The shaft takes power from a motor belt behind a coil winder's head plate to a belt pulley in front of it, at 4,800 rpm. Distances in mm, forward from the plate's front face.

- Front bearing 6000 (10 x 26 x 8) from 4 to 12, inner ring 15.1 across; rear bearing 6900 (10 x 22 x 6) from -30 to -24. Both go on from the rear. A loose sleeve, 28 long with a 10.1 bore, fits between their inner rings, and a DIN 6799 clip, size 8, goes behind the rear one.
- Front pulley: bore 8, hub from 13, teeth to 37, M3 set screw at 27.
- Rear pulley: bore 8, from -34.5 back to -55.5, M4 set screw at -37.5.
- The front belt pulls with 160 N at 27. It slips at 96 N of drive, on a pitch radius of 15.2: 1.5 N m.
- 150 a year.

Both bearings have a 10 mm bore and go on from the rear, so the shaft can't have a shoulder between them. The sleeve sets their distance instead: clip, rear bearing, sleeve and front bearing are held against a collar 13 across, which touches only the front inner ring.

C45 is turned on centres, and journals and seats are ground in one holding. The journals are 10.005 for a light press, since the inner rings turn. Between them the shaft is relieved to 9.6, so the front bearing, once past the rear journal, slides freely to its seat.

The weakest place under the front belt's load is the 8 mm seat at the collar. There 160 N × 14 mm over 50 mm³ gives 45 MPa in bending, and 1,460 N mm over 100 mm³ gives 15 MPa in torsion. Plain C45 takes both.

The rear pulley seats against the step from 8 to 10 at -34.5. Each set screw presses on a flat 6 long, so a burr can't jam its pulley.

The part in CadQuery (millimetres):

```python
"""Drive shaft."""

import cadquery as cq

B6900_WIDE = 6  # ISO 15
B6000_BORE, B6000_WIDE = 10, 8
CLIPS = {3.2: (7, 0.6), 5: (11, 0.7), 6: (12, 0.7), 8: (16, 1)}  # DIN 6799, by groove: outside, thickness
RING_W = 27
CARTRIDGE_W = (-20, 12)
NOSE_W, FRONT_BEARING_W = CARTRIDGE_W[1], CARTRIDGE_W[1] - B6000_WIDE  # the 6000 sits close behind the overhung front pulley
DRIVE_REAR_W = -30
SHAFT_D, SHAFT_FLAT, FLAT_L, COLLAR_D, COLLAR_W = 8, 3.5, 6, 13, NOSE_W + 1  # flats and collars
JOURNAL_FIT = 0.005
MAIN_JOURNAL_D = B6000_BORE + JOURNAL_FIT
WAIST_D = B6000_BORE - 0.4
SLIP_D = SHAFT_D - 0.02
BELT_W = RING_W
PULLEY_W = (RING_W - 10, RING_W + 10)
T5_W = -48
HUB_TO_BELT, HUB_SCREW_Z = 13.5, 3  # of the rear pulley, from its hub's end
PULLEY_SCREW_W = BELT_W
T5_HUB_W = T5_W + HUB_TO_BELT


def stepped(z0, *steps, edge=0.4):
    """A shaft from z0 through steps (diameter, up to z); edge is the chamfer of both ends."""
    outline = [(0, z0)]
    for d, z in steps:
        outline += [(d / 2, outline[-1][1]), (d / 2, z)]
    outline.append((0, outline[-1][1]))
    shaft = cq.Workplane("XZ").polyline(outline).close().revolve(360, (0, 0), (0, 1))
    return shaft.faces("<Z or >Z").edges().chamfer(edge)


def flat(place):
    """Cutter of a flat for a set screw, on the +x side."""
    return (
        cq.Workplane("XY")
        .box(6 - SHAFT_FLAT, 12, FLAT_L, centered=(False, True, True))
        .translate((SHAFT_FLAT, 0, place))
    )


def clip_groove(d, groove, below):
    """Cutter for a DIN 6799 clip under a bearing's face."""
    wide = CLIPS[groove][1] + 0.05
    return cq.Workplane("XY").workplane(offset=below - wide).circle((d + 1) / 2).circle(groove / 2).extrude(wide)


result = (
    stepped(
        T5_W - 7,
        (SLIP_D, T5_HUB_W),
        (MAIN_JOURNAL_D, DRIVE_REAR_W + B6900_WIDE),
        (WAIST_D, FRONT_BEARING_W),
        (MAIN_JOURNAL_D, NOSE_W),
        (COLLAR_D, COLLAR_W),
        (SLIP_D, PULLEY_W[1]),
    )
    .cut(clip_groove(10, 8, DRIVE_REAR_W))
    .cut(flat(PULLEY_SCREW_W))
    .cut(flat(T5_HUB_W - HUB_SCREW_Z - 0.5))
)
```
